This part keeps a track robot's sprocket hub from sliding off its shaft. Torque goes through a key and is no concern here.

- Hub's outer end: 48 across with a 0.5 chamfer, bore 35, keyway open to the end.
- Shaft's end: 1 mm below the hub's end, with a central M8 thread; the screw is an ISO 7380 button head.
- Side force when the robot skids round: up to 2.9 kN outward.
- 40 mm is free outside the hub.
- Mud, rain and stones.
- 120 a year.

A plain disc does this job: C45 bar, turned, zinc-plated. At 47 across it covers the hub's flat end face and stops where the chamfer starts. The central hole is 9, for M8.

Since the shaft ends 1 mm short, the disc presses on the hub alone and takes up its end play. It therefore bends between the screw's head and the hub's bore. Taken as a ring hinged at the head's edge, 2.9 kN on a 10 mm arm gives about 240 MPa in 4 mm, below the yield of C45. For the same reason the screw is tightened only moderately and secured with thread locker.

CAD program (CadQuery, mm):

```python
"""Hub cap."""

import cadquery as cq

CLEAR = {3: 3.4, 4: 4.5, 5: 5.5, 6: 6.6, 8: 9, 10: 11, 12: 13.5}
EDGE = 0.5  # lead-in chamfer


def make_hub_cap():
    return (
        cq.Workplane("XY")
        .circle(47 / 2)
        .circle(CLEAR[8] / 2)
        .extrude(4)
        .edges("%CIRCLE")
        .chamfer(EDGE)
    )


result = make_hub_cap()
```
